Folding arm of a toy quadcopter, the same at all four corners; two fold left, two right. It carries motor and rotor. Datum: fold pivot, x to the rotor, z 0 at the underside; mm.

- Journal Ø12.6, top z 1.1; thrust face Ø14.8 at z 0.
- Two posts and leads within Ø8.6 pass up the root. Above z 3.2 sit a click ring Ø12.5, washer Ø12.6 and, up to z 7.25, a fixed pivot disc Ø12.5; the ring's notches need two radial teeth at ±90°, 0.35 high, 0.8 flat, 40° flanks.
- Stops: open, a wall end 48° off the axis; folded 125°, a wall 5.7 beside the axis.
- Cover guide: Ø12.6 inside, Ø16.5 outside, z 9.2 to 10.7. A rib across it, 38° off the axis, shares the load of the open stop.
- Motor Ø8.5 x 20 at x 26.57, face z -0.2, shaft down; needs air.
- Rotor shaft Ø2 at x 37, bushes Ø4 x 2, from z 1.05 to 22.6; gear Ø18.2 below.
- A cover below: screws Ø1.4 at (26.2,±6.8).
- Lift 0.54 N; blades above z 24.
- 800,000 yearly.

Gear mesh and hinge both depend on this part, so one ABS moulding holds every seat. It is a shell with 0.95 mm walls, open below: an 11.4 x 7.7 mm beam between root and pod, with room for the leads.

The arm is symmetrical about its length, with stop shoulders on both sides of the root, so one tool serves both folding directions.

A web between motor and rotor tower sets the gear centres. Two crush ribs push the can against it with about 0.03 mm of interference each. The bush seats are 3.98 mm, a light press, and stand at the tower's two ends, as far apart as the height allows.

In the root, a 1 mm floor carries the two click teeth round a 9.4 mm hole. The journal holds the arm over barely 1 mm, so a lug of 8.1 mm radius rises into the cover's guide and takes the tipping.

The hood over the motor has ten slots, 1.1 mm wide, for air.

The model, in build123d:

```python
"""Arm. Its underside lies at z = 17 here, so take 17 off for the brief's z."""

from math import acos, atan2, cos, dist, pi, radians, sin, tan
from build123d import *

ARM_L = 37  # fold pivot to rotor
WALL = 0.95
DRAFT, RIB_DRAFT = 1, 0.55
SMALL_PILOT = 1.1
CLICK_H = 0.35
CLICK_TOP = 0.8
CLICK_SLOPE = 40
ARM_Z, ARM_TOP_Z, BEAM_W, ROOT_R, ROOT_BORE_R, WEB_Z, WEB_TOP_Z, WEB_HOLE_R = 17, 24.7, 11.4, 7.5, 6.4, 19.2, 20.2, 4.7
SHOULDER_R, SHOULDER_ANGLE, LUG_ANGLE, LUG_R, LUG_TOP_Z = 9, 48, 38, 8.1, 27.4
POD_R, DECK_Z, HUMP_Z, HUMP_BEVEL, TOWER_D, TOWER_FOOT_D = 12.3, 31.5, 39.6, 1.7, 7.4, 6.2
POD_END_X, COLLAR_T = ARM_L - 19.4, 0.6
POD = [(ARM_L, 0, POD_R), (POD_END_X + 4, 4, 4), (POD_END_X + 4, -4, 4)]
CUP_SCREW = (26.2, 6.8)
MODULE = 0.4
PINION_TEETH = 8
GEAR_TEETH = 44
MESH_PLAY = 0.03
MOTOR_X = ARM_L - MODULE * (PINION_TEETH + GEAR_TEETH) / 2 - MESH_PLAY
MOTOR_D = 8.5
MOTOR_L = 20
MOTOR_Z = 16.8
SOCKET_Z = 18.2
MOTOR_CRUSH, MOTOR_RIB_X = 0.025, -1.6  # two ribs press the can against the web of the tower
HUMP = [(ARM_L, 0, TOWER_D / 2 - 0.2), (MOTOR_X, 0, 5.6), (MOTOR_X - 3.2, 0, 4.1), (MOTOR_X, 0, 5.6)]
HUMP_SLOTS_X, HUMP_SLOT_W = (24.1, 26.5, 28.9, 31.3), 1.1
BUSH_OD, BUSH_L, BUSH_PRESS, LOWER_BUSH_Z = 4, 2, 0.02, 18.05  # 0.5 % of strain in the seats; the shaft has 0.3 of end play


def belt(circles, z=0, inset=0):
    """The outline of tangents and arcs that runs counter-clockwise round circles (x, y, radius)."""
    circles = [(x, y, r - inset) for x, y, r in circles]
    normals = [atan2(b[1] - a[1], b[0] - a[0]) - acos((a[2] - b[2]) / dist(a[:2], b[:2])) for a, b in zip(circles, circles[1:] + circles[:1])]
    on = lambda c, angle: Vector(c[0] + c[2] * cos(angle), c[1] + c[2] * sin(angle), z)
    edges = []
    for k, c in enumerate(circles):
        start, end = normals[k - 1], normals[k]
        turn = (end - start) % (2 * pi) if c[2] > 0 else -((start - end) % (2 * pi))
        edges += [Edge.make_three_point_arc(on(c, start), on(c, start + turn / 2), on(c, end)), Edge.make_line(on(c, end), on(circles[(k + 1) % len(circles)], end))]
    return Wire(edges)


def lean(height, draft=DRAFT):
    return abs(height) * tan(radians(draft))


def drafted(circles, z0, z1, inset=0, draft=DRAFT):
    """An extrusion of a belt that narrows from z0 toward z1."""
    return Solid.make_loft([belt(circles, z0, inset), belt(circles, z1, inset + lean(z1 - z0, draft))], ruled=True)


def rib(x0, x1, y0, y1, z0, z1, draft=RIB_DRAFT):
    """A block that narrows from z0 toward z1; with a negative draft it widens."""
    level = lambda z, d: Wire.make_polygon([(x0 + d, y0 + d, z), (x1 - d, y0 + d, z), (x1 - d, y1 - d, z), (x0 + d, y1 - d, z)])
    return Solid.make_loft([level(z0, 0), level(z1, lean(z1 - z0, draft))], ruled=True)


def tapered(corners, z0, z1, draft=RIB_DRAFT):
    """An extrusion of a polygon that narrows from z0 toward z1; with a negative draft it widens."""
    start = Wire.make_polygon([(x, y, z0) for x, y in corners])
    return Solid.make_loft([start, Pos(0, 0, z1 - z0) * start.offset_2d(-lean(z1 - z0, draft), Kind.INTERSECTION)], ruled=True)


def polar(r, angle, aside=0):
    """The point r out at an angle, and so far to the left of that line."""
    return r * cos(radians(angle)) - aside * sin(radians(angle)), r * sin(radians(angle)) + aside * cos(radians(angle))


def pin(d, z0, z1, draft=RIB_DRAFT, at=(0, 0)):
    """A round boss or core pin, d across at z0, that narrows toward z1; with a negative draft it widens."""
    plane = Plane((*at, z0), x_dir=(1, 0, 0), z_dir=(0, 0, 1 if z1 > z0 else -1))
    return Solid.make_cone(d / 2, d / 2 - lean(z1 - z0, draft), abs(z1 - z0), plane) if draft else Solid.make_cylinder(d / 2, abs(z1 - z0), plane)


def top_edges(part):
    return part.edges().group_by(Axis.Z)[-1]


def hump(wall=0.0):
    """The vented hood over the motor's end, or the room in it."""
    with BuildPart() as hood:
        add(drafted(HUMP, DECK_Z - 2, HUMP_Z - wall, wall))
        chamfer(top_edges(hood), HUMP_BEVEL - 0.7 * wall)
    return hood.part


def hump_vents():
    """Slots in the hump's sides and end."""
    sides = [rib(x - HUMP_SLOT_W / 2, x + HUMP_SLOT_W / 2, *sorted((side * 3.2, side * 6.5)), DECK_Z + 0.6, HUMP_Z + 1, -DRAFT) for x in HUMP_SLOTS_X for side in (-1, 1)]
    return sides + [rib(MOTOR_X - 8, MOTOR_X - 6, y - HUMP_SLOT_W / 2, y + HUMP_SLOT_W / 2, DECK_Z + 0.6, HUMP_Z + 1, -DRAFT) for y in (-1.2, 1.2)]


def arm_rooms():
    """What the core forms from below: pod, hump, beam, the root's bore and the way for the leads between them."""
    return [
        drafted(POD, ARM_Z, DECK_Z - WALL, WALL),
        hump(WALL),
        rib(ROOT_R + 0.1, POD_END_X + 3, -BEAM_W / 2 + WALL, BEAM_W / 2 - WALL, ARM_Z, ARM_TOP_Z - WALL, DRAFT),
        pin(2 * ROOT_BORE_R, ARM_Z, WEB_Z, 0),
        rib(0, ROOT_R + 1, -2.4, 2.4, ARM_Z, WEB_Z, 0),
    ]


def click_tooth(reach):
    """A radial tooth with a flat top, standing on z = 0; the click ring's notches have the same section."""
    foot = CLICK_TOP / 2 + (CLICK_H + 0.1) / tan(radians(CLICK_SLOPE))
    with BuildPart() as tooth:
        with BuildSketch(Plane.YZ.offset(WEB_HOLE_R - 0.4)):
            Polygon((-foot, -0.1), (foot, -0.1), (CLICK_TOP / 2, CLICK_H), (-CLICK_TOP / 2, CLICK_H), align=None)
        extrude(amount=reach - WEB_HOLE_R + 0.4)
    return tooth.part


axle, motor, (x, y) = (ARM_L, 0), (MOTOR_X, 0), CUP_SCREW
with BuildPart() as pod:
    add(drafted(POD, ARM_Z, DECK_Z))
    fillet(top_edges(pod), 0.7)
with BuildPart() as beam:
    add(rib(2, POD_END_X + 3, -BEAM_W / 2, BEAM_W / 2, ARM_Z, ARM_TOP_Z, DRAFT))
    chamfer(top_edges(beam).filter_by(Axis.X), 0.5)
with BuildPart() as collar:  # blends the beam into the pod
    add(rib(POD_END_X - COLLAR_T, POD_END_X + 3, -BEAM_W / 2 - COLLAR_T, BEAM_W / 2 + COLLAR_T, ARM_Z, ARM_TOP_Z + COLLAR_T, DRAFT))
    fillet([e for e in collar.edges() if e.center().Z > ARM_Z + 1], COLLAR_T - 0.1)
with BuildPart() as lug:  # runs in the cover's guide and takes the arm's tipping
    with BuildSketch(Plane.XZ.rotated((0, 0, -LUG_ANGLE))):
        Polygon((ROOT_BORE_R, ARM_TOP_Z - 0.5), (LUG_R, ARM_TOP_Z - 0.5), (LUG_R, LUG_TOP_Z - 0.8), (LUG_R - 0.8, LUG_TOP_Z), (ROOT_BORE_R, LUG_TOP_Z), align=None)
    revolve(axis=Axis.Z, revolution_arc=2 * LUG_ANGLE)
with BuildPart() as fittings:  # tower, the web that sets the gears' centres, two crush ribs and the bosses for the screws of the cover below
    add([pin(TOWER_FOOT_D, LOWER_BUSH_Z + 0.1, HUMP_Z, -RIB_DRAFT, axle), pin(MOTOR_D + 2.6, HUMP_Z, DECK_Z - WALL, at=motor), rib(MOTOR_X, ARM_L, -0.7, 0.7, HUMP_Z, SOCKET_Z)])
    for side in (-1, 1):
        add(rib(x - 1.5, x + 1.5, *sorted((side * (y - 1.6), side * (y + 3))), DECK_Z, ARM_Z))
        add(rib(MOTOR_X + MOTOR_RIB_X - 0.6, MOTOR_X + MOTOR_RIB_X + 0.6, *sorted((side * 3, side * y)), DECK_Z, SOCKET_Z))
    add(drafted(POD, ARM_Z, DECK_Z - WALL / 2, WALL / 2) + hump(WALL / 2), mode=Mode.INTERSECT)
with BuildPart() as motor_bore:  # web and ribs grip the can down to 2.2 from its front face, the web ends its way, and its leads come down the slot
    add(pin(MOTOR_D + 0.2, HUMP_Z - WALL, DECK_Z - WALL, -RIB_DRAFT, motor) & (drafted(POD, ARM_Z, DECK_Z) + hump(WALL)))
    add(rib(MOTOR_X - 6.2, MOTOR_X, -1.4, 1.4, ARM_Z, HUMP_Z) & (drafted(POD, ARM_Z, DECK_Z) + hump(WALL)))
    add(rib(MOTOR_X + 2.5, ARM_L, -0.5, 0.5, MOTOR_Z + MOTOR_L, HUMP_Z, -RIB_DRAFT), mode=Mode.SUBTRACT)
    add(rib(MOTOR_X, ARM_L, -0.7, 0.7, HUMP_Z, SOCKET_Z) & pin(2 * MOTOR_D, SOCKET_Z, MOTOR_Z + MOTOR_L, 0, motor), mode=Mode.SUBTRACT)
    add([rib(MOTOR_X + MOTOR_RIB_X - 0.6, MOTOR_X + MOTOR_RIB_X + 0.6, *sorted((side * 3, side * y)), DECK_Z, SOCKET_Z) for side in (-1, 1)], mode=Mode.SUBTRACT)
    seat = (MOTOR_X + MOTOR_CRUSH, 0)
    add([pin(MOTOR_D - 2 * MOTOR_CRUSH, ARM_Z, MOTOR_Z + MOTOR_L, 0, seat), pin(MOTOR_D + 0.5, SOCKET_Z, SOCKET_Z + 0.9, 20, seat)])
with BuildPart() as arm:
    add([pod.part, beam.part, collar.part, hump(), pin(2 * ROOT_R, ARM_Z, ARM_TOP_Z), lug.part, pin(TOWER_D, DECK_Z - 0.5, HUMP_Z, DRAFT, axle)])
    add(tapered([(0, 0), *(polar(SHOULDER_R, angle) for angle in (-SHOULDER_ANGLE, -35, 35, SHOULDER_ANGLE))], ARM_Z, ARM_TOP_Z))  # the stop's shoulders
    with PolarLocations(ROOT_R - 0.35, 13, 60, 260):  # ribs round the root
        add(pin(1.3, ARM_Z, ARM_TOP_Z))
    add(rib(ARM_L + 2, ARM_L + POD_R - 1, -0.8, 0.8, DECK_Z - 0.2, DECK_Z + 0.4))
    # room of click ring, wave washer and pivot disc, with the two teeth on its floor
    add([*arm_rooms(), pin(2 * ROOT_BORE_R, WEB_TOP_Z, LUG_TOP_Z, -RIB_DRAFT)], mode=Mode.SUBTRACT)
    with Locations((0, 0, WEB_TOP_Z)):
        with PolarLocations(0, 2, 90):
            add(click_tooth(ROOT_BORE_R + 0.3))
    add(pin(2 * WEB_HOLE_R, WEB_Z, WEB_TOP_Z + 1, -DRAFT), mode=Mode.SUBTRACT)
    add(fittings.part)
    add([motor_bore.part, *hump_vents(), *(pin(SMALL_PILOT + 0.05, ARM_Z, ARM_Z + 11, at=(x, side * y)) for side in (-1, 1))], mode=Mode.SUBTRACT)
    # the two bush seats with their lead-ins; the shaft's head and the gear keep the bushes on their shoulders
    add(pin(BUSH_OD - 0.4, LOWER_BUSH_Z, HUMP_Z, at=axle), mode=Mode.SUBTRACT)
    add([pin(BUSH_OD - BUSH_PRESS, z, z + BUSH_L, 0, axle) for z in (LOWER_BUSH_Z, HUMP_Z - BUSH_L)], mode=Mode.SUBTRACT)
    add([pin(BUSH_OD + 0.2, z, z + inward * 0.3, 25, axle) for z, inward in ((LOWER_BUSH_Z + 0.1, 1), (HUMP_Z, -1))], mode=Mode.SUBTRACT)

result = arm.part
```
